- Last wheel of a toy's fine reduction gear; it turns the shaft that leaves the gearbox.
- Positions are along that shaft, from the middle plane of the toy.
- Shaft: 1.5 mm steel, knurled 0.05 mm over where this wheel sits, from -7.8 to 11.2 mm. Wheel and shaft turn as one.
- Driving pinion: 10 teeth, module 0.4, 20 degrees, shift 0.4, from 0.6 to 4.1 mm, its axis 9.25 mm away. Reduction 3.6 to 1.
- Neighbours on the shaft: a loose gear's hub ends at 1.9 mm, the gearbox wall stands at 4.6 mm. These two limit end play to 0.2 mm in all.
- A fast pinion of 2.1 mm radius crosses at right angles in the middle plane, from 4.8 mm off the shaft outward.
- Load: 1.9 N mm at 206 rpm or less; once, 140 N along the shaft when a part is pressed on its end.
- Yearly need: 100,000.

The wheel's place along the shaft is the hard part: 0.2 mm of end play is shared between a loose hub and a wall. Pressing the wheel on would leave that to the assembler. So I mould it in acetal over the knurled shaft, and the mould sets its place.

A 4.2 mm hub runs from 2.0 to 4.5 mm and leaves 0.1 mm on each side. Over its 2.5 mm length the 140 N gives 140 / (π × 1.5 × 2.5) = 12 MPa of shear at the shaft, and the knurl keeps it from slipping.

Ten teeth and 3.6 to 1 give 36 teeth. With a shift of -0.28 they suit the 9.25 mm between axes. The toothed disc is 1.2 mm thick, from 2.5 to 3.7 mm. That lies within the pinion's width and passes the fast crossing pinion with 0.4 mm to spare. At 0.26 N on the teeth, a plain disc without ribs is enough.

The model, in FreeCAD:

```python
"""Output gear. Moulded over the knurl of its shaft, so the mould sets its place."""

import FreeCAD as App
import Part
from FreeCAD import Vector
from math import acos, cos, degrees, pi, radians, sin, tan


def polar(radius, angle):
    return (radius * cos(radians(angle)), radius * sin(radians(angle)))


END_PLAY = 0.2
FINE, COARSE = 0.4, 0.75
PRESSURE_ANGLE = radians(20)
BACKLASH, PINION_ADDENDUM = 0.16, 0.94  # in modules
WHEEL_ADDENDUM, DEDENDUM = {FINE: 1.2, COARSE: 1.05}, {FINE: 1.45, COARSE: 1.25}  # the fine teeth are long, and stay in mesh with all play taken up
HEAD_WHEEL = (FINE, 36, -0.28)
HEAD_SHAFT_D = 1.5
OUTPUT_SHAFT_SPAN = (-7.8, 11.2)
RECESS_IN = 4.6
CROWN_END = 1.9
OUTPUT_WHEEL, OUTPUT_HUB = (2.5, 3.7), (CROWN_END + END_PLAY / 2, RECESS_IN - END_PLAY / 2)
HUB_D = 4.2


def rod(d, z0, z1):
    return Part.makeCylinder(d / 2, z1 - z0, Vector(0, 0, z0))


def involute(angle):
    return tan(angle) - angle


def tooth_half(gear, r):
    """Half the angle that a tooth fills at radius r."""
    module, teeth, shift = gear
    base = module * teeth / 2 * cos(PRESSURE_ANGLE)
    return (pi / 2 + 2 * shift * tan(PRESSURE_ANGLE) - BACKLASH / 2) / teeth + involute(PRESSURE_ANGLE) - involute(acos(min(base / r, 1)))


def tip_radius(gear):
    return gear[0] * (gear[1] / 2 + gear[2] + (PINION_ADDENDUM if gear[2] > 0 else WHEEL_ADDENDUM[gear[0]]))


def toothed(gear, z):
    """The outline of an involute gear with a tooth on +x."""
    module, teeth, shift = gear
    root, tip = module * (teeth / 2 + shift - DEDENDUM[module]), tip_radius(gear)
    start = max(module * teeth / 2 * cos(PRESSURE_ANGLE), root + 0.15 * module)
    middle = (2 * start + tip) / 3

    def spot(r, side, k):
        return Vector(*polar(r, 360 * k / teeth + side * degrees(tooth_half(gear, r))), z)

    edges = []
    for k in range(teeth):
        edges += [
            Part.LineSegment(spot(root, -1, k), spot(start, -1, k)).toShape(),
            Part.Arc(spot(start, -1, k), spot(middle, -1, k), spot(tip, -1, k)).toShape(),
            Part.Arc(spot(tip, -1, k), spot(tip, 0, k), spot(tip, 1, k)).toShape(),
            Part.Arc(spot(tip, 1, k), spot(middle, 1, k), spot(start, 1, k)).toShape(),
            Part.LineSegment(spot(start, 1, k), spot(root, 1, k)).toShape(),
            Part.Arc(spot(root, 1, k), spot(root, 0, k + 0.5), spot(root, -1, k + 1)).toShape(),
        ]
    return Part.Wire(edges)


def spur(gear, z0, z1):
    return Part.Face(toothed(gear, z0)).extrude(Vector(0, 0, z1 - z0))


gear = spur(HEAD_WHEEL, *OUTPUT_WHEEL).fuse(rod(HUB_D, *OUTPUT_HUB))
gear = gear.cut(rod(HEAD_SHAFT_D, *OUTPUT_SHAFT_SPAN)).removeSplitter()

result = gear
Part.show(result)
```
